Background: a thick torch cable follows a welding robot's forearm and must be held clear of it. This post carries the cable's clip. Heights are from the forearm's centre line.

- Forearm: an M10 thread from 18 to 33.5 mm, open at its lower end. The arm's own leads run within 10 mm of the centre line.
- A strap on the forearm has an 11 mm hole and a flat top at 42 mm, for an M10 lock nut 8.4 mm high.
- Clip: a boss with an M6 thread 10.5 mm deep, whose end face sits at 127 mm. The cable's axis is at 149 mm.
- The clip must be lined up with the forearm before it is locked.
- The cable pulls sideways, in any direction, with some 50 N thousands of times a day, and with 150 N when it snags.
- Spatter and dust; 300 a year.

A 16 mm bar is turned to 119 mm overall, with M16 at the foot and M6 at the head. The M16 thread is 35 mm long. It fills the forearm's thread, passes the strap and still reaches beyond the lock nut. The post can therefore be turned until the clip lines up, and two flats hold it there while it is locked. Its foot ends at 18 mm, clear of the leads.

The M6 stud is 10 mm long, just short of the boss's thread, so the boss seats on the post's shoulder. A relief of 4.6 mm lets it seat fully. That is also the section that a snag loads most: 150 N at 22 mm gives 3,300 / 9.56 = 345 MPa if the shoulder gave no help. Mild steel would bend there, so the bar is 42CrMo4. The daily 50 N would give a third of that, 115 MPa, about twice what such a thread bears over millions of pulls. So the boss must be tightened on the shoulder with 6 N m, which presses it down with some 5,000 N. The 16 mm shoulder carries the whole of the boss, 12 mm across round a 6 mm hole, so it then takes 5,000 x 1.88 = 9,400 N mm to lift the boss's edge. The daily pull has 50 x 22 = 1,100 and a snag 3,300, so the shoulder bears them and the stud hardly feels them. Chrome plating protects it from rust.

An M10 foot would be too weak for the daily pull. At the top of its lock nut, 50.4 mm up, 50 N has a lever of 98.6 mm. In the root of an M10 thread, 8.16 mm across, that gives 4,930 / 53.3 = 92 MPa, and it reverses when the cable pulls the other way. Such a thread bears only about 50 MPa over millions of pulls, however strong the steel. So the foot is M16, with a thin lock nut 8 mm high in place of the M10 one: 50 x 99 / 244 = 20 MPa. The forearm's designer is asked for an M16 thread at the same heights, in a boss 26 mm across, and for a seat 26 mm wide under the strap. The strap's designer is asked for a 17.5 mm hole, and for a strap and flat top 26 mm wide, still at 42 mm.

If the post were round all the way up, the lock nut would drag it, and the clip, out of line. So it has two flats for a spanner, 13 mm across on the 16 mm bar, from 60 to 70 mm. They also hold it while the boss is tightened.

The part in FreeCAD (millimetres):

```python
"""Cable post."""

import FreeCAD as App
import Part
from FreeCAD import Vector

CABLE_POST_D = 16  # M16 at the foot: the daily pull would break M10 at the lock nut
CABLE_POST_TOP = 127
CABLE_POST_FOOT = 18
CLIP_STUD = 10
SPANNER_FLATS = (13, 60, 70)  # size across, lower and upper end


def half_section(*points):
    """A face in the XZ plane through (radius, z) points, to revolve."""
    return Part.Face(Part.makePolygon([Vector(x, 0, z) for x, z in (*points, points[0])]))


r, foot, top = CABLE_POST_D / 2, CABLE_POST_FOOT, CABLE_POST_TOP
stud = [(2.3, top), (2.3, top + 2), (3, top + 2), (3, top + CLIP_STUD - 0.6), (2.4, top + CLIP_STUD), (0, top + CLIP_STUD)]  # M6, with its relief
section = half_section((0, foot), (r - 1.5, foot), (r, foot + 1.5), (r, top), *stud)
post = section.revolve(Vector(0, 0, 0), Vector(0, 0, 1), 360)

across, low, high = SPANNER_FLATS
for side in (-1, 1):  # they hold the post while the lock nut is tightened
    x = side * (across / 2 + r)
    post = post.cut(Part.makeBox(2 * r, 4 * r, high - low, Vector(x - r, -2 * r, low)))

result = post
Part.show(result)
```
